This is the cylinder of a conveyor drum, for head and tail alike: 120 a year.

A belt 400 mm wide runs over it with both strands pulling 2 kN together, and the head drum also passes on up to 140 Nm. Sheet rubber 5 mm thick is bonded to the outside afterwards, and the finished drum must measure 159 mm across at its middle. The conveyor's walls are 500 apart; keep the drum at least 30 clear of each. Inside, two discs 140.8 mm in diameter sit on the shaft, their centres 196 mm either side of the middle; they carry your part and turn it.

The belt has no guide at the drums and must stay centred by itself. Dusty hall, daily running.

The belt has to centre itself, so the drum is crowned: a belt climbs toward the larger diameter. I keep the middle 120 mm cylindrical and taper 150 mm at each end by 1.6 on the diameter. The rubber is of even thickness and follows that shape.

159 less two layers of rubber gives 149 mm outside. The discs ask for a 141 bore, so the wall is 4 mm at the middle and 3.2 at the ends, still enough to weld. The shell is 420 long, 10 wider than the belt at each side and 40 clear of the walls.

149 x 4 is no stock size of tube, so it is sawn from S235 tube 152.4 x 8, bored to 141 and turned outside to 149 and the crown. Strength plays no part: 2 kN spread between discs 392 apart bends it by about 1.5 MPa. The bore runs straight through, and the discs slide in with 0.2 mm of play; a raw tube's bore varies by more than that.

The model, in build123d:

```python
"""Feed shell."""

from build123d import *

WALL = 4
FEED_WEB = 250
DRUM_D = 159
DRUM_GAP = 40
LAGGING = 5
CROWN = (1.6, 150)
SHELL_D = DRUM_D - 2 * LAGGING


def turned(*profile, place=Location(), mode=Mode.ADD):
    """A profile of (diameter, z) revolved about z."""
    with BuildSketch(Plane.XZ) as section:
        Polygon(*[(d / 2, z) for d, z in profile], align=None)
    add(Solid.revolve(section.sketch.face(), 360, Axis.Z).moved(place), mode=mode)


def crowned(d, web):
    """(diameter, y) along a drum that tapers at both ends, so that the belt keeps to its middle."""
    half, (less, run) = web - DRUM_GAP, CROWN
    return [(d - less, -half), (d, run - half), (d, half - run), (d - less, half)]


web = FEED_WEB

half, bore = web - DRUM_GAP, SHELL_D - 2 * WALL
with BuildPart() as p:
    turned(*crowned(SHELL_D, web), (bore, half), (bore, -half), place=Rot(-90, 0, 0))

result = p.part
```
